- Spacer between a swinging iron eye and the ear of an iron fork, one on each side of the eye.
- The gap is 2.3 mm on each side.
- A 42 mm steel pin passes through.
- Eye: the bearing's seat opens one face out to 73.6 mm, the other less; flat iron lies beyond that, to about 101 mm.
- Ear: a machined pad of 88 mm.
- The eye's bearing is self-aligning, so the rod with the fork would roll about its own length. It may roll by less than 1°.
- Slow swinging to and fro, with side load only and no regular greasing.
- 2,000 a year.

Iron would scuff on iron here, so the washer is acetal, which slides on machined iron without regular grease. It is a plain flat ring, laser-cut from 2 mm sheet, so it needs no tool of its own.

Its thickness leaves 0.3 mm of play on each side. Over the 86 mm outside diameter, 0.6 mm in total lets the rod roll by 0.6 / 86 rad, or 0.4°.

The outside has to pass well beyond 73.6 mm, or the washer would sink into the bearing's opening. At 86 mm it has a 6 mm wide track on the eye and still lies within the ear's pad. The 42.4 mm bore runs loosely on the pin, which keeps the ring centred.

CAD program (CadQuery, mm):

```python
"""Fork thrust washer."""

import cadquery as cq

# A bearing, seal, washer or ring nut.
BORE = 42.4
OUTSIDE = 86
WIDTH = 2

result = (
    cq.Workplane("XY")
    .circle(OUTSIDE / 2)
    .circle(BORE / 2)
    .extrude(WIDTH)
)
```
